The two handles of a pair of snips hinge on this screw, swinging 47° at every squeeze.

Starting from the seat of the head, it passes through four steel ears, each 1.5 mm thick and punched 5.2 mm. The outer pair measures 14.6 mm over its faces. The inner pair sits between them, 11.2 mm over its faces. Inside those is a nylon spacer, 8 mm long with a 5.3 mm bore, that carries a spring. Below the ears come 0.05 mm of play, a 1 mm washer and an M5 lock nut 6.2 mm high. The nut is not tightened down, so that the hinge stays free.

A hard squeeze pushes the outer ears against the inner ones with 1.3 kN. Assembly and repair use a number 2 cross driver. The joint gets wet and is oiled now and then. Volume: 200,000 a year, one per tool.

The ears must turn on a smooth surface, so the M5 shank is plain for 15 mm, just past the 14.6 mm stack. The remaining 9 mm is threaded. The shank is 24 mm long, which leaves about 2 mm showing beyond the lock nut, so the nut's locking ring is fully engaged.

The load crosses two shear planes: 1300/(2 × 19.6) = 33 N/mm². An ordinary cold-heading steel, 23MnB4, is enough. Heading and thread rolling make the screw quickly and without chips, and nickel plating protects it from damp.

The head is a low dome, 8.8 mm across and 2.6 mm high, with no corners to catch a glove. It bears on the ear well outside the 5.2 mm hole. The cross recess is 2 mm deep. A slot 1 mm wide and 1 mm deep runs across it, so a flat screwdriver works too.

The part in CadQuery (millimetres):

```python
"""Pivot screw."""

import math

import cadquery as cq

SCREW_D = 5
HEAD_D, HEAD_H, HEAD_RIM = 8.8, 2.6, 0.6
CROSS_L, CROSS_W, CROSS_DEEP = 4.6, 1.2, 2  # its wings have upright ends
SLOT_W, SLOT_DEEP = 1, 1
PIVOT_L = 24
TIP_CHAMFER = 0.5


def turned(point, angle):
    x, y = point
    c, s = math.cos(math.radians(angle)), math.sin(math.radians(angle))
    return (x * c - y * s, x * s + y * c)


def cross():
    """The corners of a number 2 cross recess."""
    a, b = CROSS_L / 2, CROSS_W / 2
    return [turned(p, 90 * k) for k in range(4) for p in ((a, -b), (a, b), (1.6 * b, b), (b, 1.6 * b))]


def shank(d, length):
    """The corners of a shank's half section, from its tip to the head."""
    return [(0, -length), (d / 2 - TIP_CHAMFER, -length), (d / 2, TIP_CHAMFER - length), (d / 2, 0)]


# The domed head is a sphere, level at its crown
dome_h = HEAD_H - HEAD_RIM
dome_r = ((HEAD_D / 2) ** 2 + dome_h**2) / (2 * dome_h)
dome_mid = (HEAD_D / 4, HEAD_H - dome_r + math.sqrt(dome_r**2 - (HEAD_D / 4) ** 2))

screw = (
    cq.Workplane("XZ")
    .polyline([(0, HEAD_H), *shank(SCREW_D, PIVOT_L), (HEAD_D / 2, 0), (HEAD_D / 2, HEAD_RIM)])
    .threePointArc(dome_mid, (0, HEAD_H))
    .close()
    .revolve(360, (0, 0, 0), (0, 1, 0))
)

recess = cq.Workplane("XY", origin=(0, 0, HEAD_H)).polyline(cross()).close().extrude(-CROSS_DEEP)
slot = cq.Workplane("XY", origin=(0, 0, HEAD_H)).box(2 * HEAD_D, SLOT_W, 2 * SLOT_DEEP)

result = screw.cut(recess).cut(slot)
```
